House a zoom camera on a robot's mast, dry in driving rain. Origin: the case's middle, on the tilt axis; distances in mm.

The camera reaches from 84 ahead to 40 behind, is 50 wide, and lies from 19 below to 37 above. Its foot goes down to 46 below, with M5 threads 10 and 40 ahead. A window plate closes the front for good, 89 ahead. A lid closes the rear, 89 behind; its plug reaches inside and has M4 threads 83.6 behind and 18 either side of the middle, above and below.

On the right, 37.5 out, a hub carries everything by four M4 screws on a 29 circle at 45°. The tilt drive peaks at 5 N m. A lead enters there through a 20 mm grommet, 46 behind and 18 up. On top, 50 up, a lamp needs two M4 screws 20 behind, 30 either side, and a lead between them. 60 a year.

Four closed sides and two ends: a length of rectangular tube gives that without a seam to leak. I take 75 × 100 × 4 mm in 6061 aluminium, sawn to 178 mm. It is 67 × 92 mm inside, so the camera slides in from the rear with 8.5 mm on each side, and its foot just reaches the floor.

The 4 mm wall also holds threads. Hub and lamp screw straight into it, and an M4 gets more than five turns; 2 mm sheet would need inserts, each one a possible leak. At 5 N m each hub screw sees 5 / 0.0145 / 4 = 86 N.

Where the mating piece has the thread, the case has clearance holes: two M5 in the floor for the camera, and four M4 for the lid, two above and two below. The lamp's lead gets an 8 mm hole under its foot.

The front plate is welded on; then the case is painted. The sawn rear end is a flat 4 mm rim for a gasket.

That gasket doesn't guard the screw holes. The lid's four lie 5.4 mm ahead of the rim and the camera's two go through the floor, so dry screw heads would let rain in at six places. I put bonded sealing washers under these heads, four M4 and two M5. They are 1 mm thick, so behind the 4 mm wall a 10 mm screw still has 10 - 1 - 4 = 5 mm for its thread in the camera's foot, and about as much in the lid. The six screws of hub and lamp, whose threads go right through the wall, are set with thread sealant.

CAD program (FreeCAD, mm):

```python
"""Camera case."""

import math
import FreeCAD as App
import Part
from FreeCAD import Vector

GASKET_T = 2
GASKET_SQUEEZE = 0.4
CASE = (75, 100, 4, 6)
CASE_L = 178
WINDOW_Z = 9
LAMP_X = 20
CLEARANCE = {3: 3.4, 4: 4.5, 5: 5.5, 6: 6.6, 8: 9, 10: 11}  # ISO 273 medium
UP = (0, 0, 1)
DOWN = (0, 0, -1)
LEFT = (0, -1, 0)


def polar(r, angle):
    return r * math.cos(math.radians(angle)), r * math.sin(math.radians(angle))


def bolt_circle(d, count, start=0):
    return [polar(d / 2, start + 360 * k / count) for k in range(count)]


def from_top(points, z):
    return [((x, y, z), DOWN) for x, y in points]


def from_below(points, z=0):
    return [((x, y, z), UP) for x, y in points]


def from_side(points, along):
    return [(p, along) for p in points]


def plain(d, mouths, depth):
    return [Part.makeCylinder(d / 2, depth, Vector(*at), Vector(*along)) for at, along in mouths]


def cleared(m, mouths, depth):
    return plain(CLEARANCE[m], mouths, depth)


def tapped(m, mouths, depth):
    return plain(m, mouths, depth)


def rounded_box(length, width, height, r):
    box = Part.makeBox(length, width, height, Vector(-length / 2, -width / 2, -height / 2))
    return box.makeFillet(r, [e for e in box.Edges if e.BoundBox.XLength > length / 2])


def box_section(size, length):
    width, height, wall, r = size
    outside = rounded_box(length, width, height, r)
    inside = rounded_box(length, width - 2 * wall, height - 2 * wall, r - wall)
    return outside.cut(inside)


CASE_GROMMET = (20, 15)
TILT_BOLTS = bolt_circle(29, 4, 45)
CAMERA_BOLTS, LAMP_BOLTS, CASE_WAY_X, PLUG_L = [(-40, 0), (-10, 0)], [(LAMP_X, -30), (LAMP_X, 30)], 46, 14
CAMERA_SCREWS = cleared(5, from_below(CAMERA_BOLTS, -CASE[1] / 2), CASE[2])
CASE_BACK_X, CASE_BACK_Y = CASE_L / 2 + GASKET_T - GASKET_SQUEEZE, (-18, 18)
CASE_BACK_SCREWS = cleared(4, [((CASE_BACK_X - PLUG_L / 2, y, side * CASE[1] / 2), (0, 0, -side)) for side in (-1, 1) for y in CASE_BACK_Y], CASE[2])
# Against rain, the screws in clearance holes get bonded sealing washers, and those in the wall's threads get thread sealant
CASE_HOLES = (CAMERA_SCREWS + CASE_BACK_SCREWS + tapped(4, from_top(LAMP_BOLTS, CASE[1] / 2) + from_side([(x, CASE[0] / 2, z) for x, z in TILT_BOLTS], LEFT), CASE[2])
              + plain(8, from_top([(LAMP_X, 0)], CASE[1] / 2), CASE[2]) + plain(CASE_GROMMET[0], from_side([(CASE_WAY_X, CASE[0] / 2, 2 * WINDOW_Z)], LEFT), CASE[2]))

case = box_section(CASE, CASE_L).cut(CASE_HOLES)

result = case
Part.show(result)
```
